Between the electronics and the motor of a 70 mm square in-line actuator sits a housing that encloses the brake and passes 5.4 kN of thrust, both ways. The datum is its rear joint face, on the axis.

Behind it, the electronics housing offers a bore of 62 mm, 14.2 mm deep. Four M5 screws come through that bore's floor at ±19 mm across and ±13 mm up, and end 6 mm behind the datum. In front, at 31 mm, the motor housing has four M6 threads on a 54 mm square, and a 62 mm disc stands 2 mm out of it. The brake, 56 mm across, reaches from that disc back to the datum. Three screw heads, at 30°, 150° and 270° on its 48 mm circle, stand 3 mm further back, a 34 mm wide encoder 8 mm. Leads pass at (±16, 27) mm. 120 a year.

I mill this from one aluminium billet: a 31 mm long square body with a round neck, 14 mm long, that enters the electronics housing and centres it. A 62 mm recess in front does the same on the motor's disc. It is 2.2 mm deep, 0.2 mm more than the disc stands out: in a recess of 2 mm, a disc a few hundredths proud would hold the two housings apart. The disc has a lock screw of its own and needn't be clamped here.

The brake gets a 57 mm bore, which leaves about 6 mm of wall at the flats. Behind it the neck is closed by a 13.5 mm wall, because the M5 screws need thread there: they enter by 8 mm. Two of the brake's screw heads lie almost in line with them, so each head has a pocket 3.5 mm deep, and 2 mm remains between its floor and the screw's tip. A 36 mm hole lets the encoder through.

Four M6 screws go forward from counterbores in the rear face, which the electronics housing then covers. At peak thrust each carries 1.35 kN. Two slots, 7.5 mm wide, run the whole length for the leads and are cut from both ends.

The part in build123d (millimetres):

```python
"""Brake housing."""

import math
from build123d import *

X = Vector(1, 0, 0)
CUT = Mode.SUBTRACT


def corners(u, v):
    return [(a * u, b * v) for a in (-1, 1) for b in (-1, 1)]


def around(radius, angles):
    return [(radius * math.cos(math.radians(a)), radius * math.sin(math.radians(a))) for a in angles]


CLEARANCE = {2: 2.4, 2.5: 2.9, 3: 3.4, 4: 4.5, 5: 5.5, 6: 6.6, 8: 9}  # ISO 273, medium
COUNTERBORE = {2.5: 5, 3: 6.5, 4: 7.5, 5: 9.5, 6: 11}  # for ISO 4762 heads
LEAD_IN = 0.5  # chamfer on bores and spigots
SLIP = 0.04  # play of a spigot, taken off the shaft
BRAKE_ANGLES = (90, 210, 330)
SIDE = 70  # the square section
HALF = SIDE / 2
EDGE_R = 3
BRAKE_X = 191
MOTOR_X = 222
SECTION_BOLTS, REAR_SCREW_SEAT = corners(27, 27), 6.5  # M6, and the depth of their counterbores
SECTION_SPIGOT_D = 62
RIB_GROOVE = (2.5, 0.6)  # width and depth of the groove at mid height
WIRE_SLOT = ((9, 16.5), (16, 27.5), 7.5)  # way for the leads past the brake: from, to, width
BAY_SCREWS = corners(19, 13)  # M5, from inside the electronics housing into the neck, at 3 N m with locking compound; their driver comes through that housing's rear wall
NECK_L = 14
NECK_WALL = 13.5
ENCODER_ROOM_D = 36
NECK_POCKET = (8, 3.5)  # diameter and depth of the pocket in that wall for each brake screw's head
A_BRAKE = (56, 29, 48, 8, 5, 14, 10)  # outside, length, screw circle, bore, disc, hub, hub length
A_SHIELD_X = 220
SHIELD_PLAY = 0.2  # the front recess is this much deeper than the motor's disc stands out, so that the housings' faces meet


def across(x):
    """Sketch plane square to x: u is y, v is z, and it extrudes toward +x."""
    return Plane.YZ.offset(x)


def spots(plane, places):
    return [plane.from_local_coords(p) for p in places]


def pad(u0, u1, v0, v1, radius=0, mode=Mode.ADD):
    with Locations(((u0 + u1) / 2, (v0 + v1) / 2)):
        if radius:
            RectangleRounded(abs(u1 - u0), abs(v1 - v0), radius, mode=mode)
        else:
            Rectangle(abs(u1 - u0), abs(v1 - v0), mode=mode)


def slot(start, end, width):
    way = Vector(end) - Vector(start)
    with Locations(Vector(start) + way / 2):
        SlotCenterToCenter(way.length, width, rotation=math.degrees(math.atan2(way.Y, way.X)))


def sink(places, way, profile, mode=CUT):
    """Cuts a round feature at each place; the profile is (diameter, depth) from its mouth inward along way."""
    wall = [(0, profile[0][1])] + [(d / 2, depth) for d, depth in profile] + [(0, profile[-1][1])]
    tool = Solid.revolve(Face(Wire.make_polygon([(r, 0, depth) for r, depth in wall])), 360, Axis.Z)
    add([tool.moved(Location(Plane(Vector(p), z_dir=way))) for p in places], mode=mode)


def drill(places, way, d, depth):
    sink(places, way, [(d, 0), (d, depth)])


def bore(places, way, *steps):
    """A stepped bore of (diameter, depth) steps with a lead-in at its mouth."""
    profile, top = [(steps[0][0] + 2 * LEAD_IN, 0)], LEAD_IN
    for d, depth in steps:
        profile += [(d, top), (d, depth)]
        top = depth
    sink(places, way, profile)


def spigot(place, way, d, height):
    sink([place], way, [(d - SLIP, 0), (d - SLIP, height - LEAD_IN), (d - SLIP - 2 * LEAD_IN, height)], Mode.ADD)


def counterbore(places, way, size, seat, depth):
    sink(places, way, [(COUNTERBORE[size], 0), (COUNTERBORE[size], seat), (CLEARANCE[size], seat), (CLEARANCE[size], depth)])


def wire_slots(sides=(-1, 1)):
    (y0, z0), (y1, z1), width = WIRE_SLOT
    for side in sides:
        slot((side * y0, z0), (side * y1, z1), width)


def waist_grooves(x0, x1):
    """The groove at mid height on both sides, in line with those of the neighbouring housings."""
    width, depth = RIB_GROOVE
    with BuildSketch(across(x0), mode=Mode.PRIVATE) as cut:
        for side in (-1, 1):
            pad(side * HALF, side * (HALF - depth), -width / 2, width / 2)
    extrude(cut.sketch, amount=x1 - x0, mode=CUT)


length = MOTOR_X - BRAKE_X
with BuildPart() as part:
    with BuildSketch(across(0)):
        RectangleRounded(SIDE, SIDE, EDGE_R)
    extrude(amount=length)
    spigot((0, 0, 0), -X, SECTION_SPIGOT_D, NECK_L)
    bore([(length, 0, 0)], -X, (SECTION_SPIGOT_D, MOTOR_X - A_SHIELD_X + SHIELD_PLAY), (A_BRAKE[0] + 1, length + NECK_L - NECK_WALL), (ENCODER_ROOM_D, length + NECK_L))
    with BuildSketch(across(-NECK_L)):
        wire_slots()
    extrude(amount=length + NECK_L, mode=CUT)
    drill(spots(across(NECK_WALL - NECK_L), around(A_BRAKE[2] / 2, [-a for a in BRAKE_ANGLES])), -X, *NECK_POCKET)
    drill(spots(across(-NECK_L), BAY_SCREWS), X, 5, NECK_WALL)  # tapped through
    counterbore(spots(across(0), SECTION_BOLTS), X, 6, REAR_SCREW_SEAT, length)
    waist_grooves(0, length)

result = part.part
```
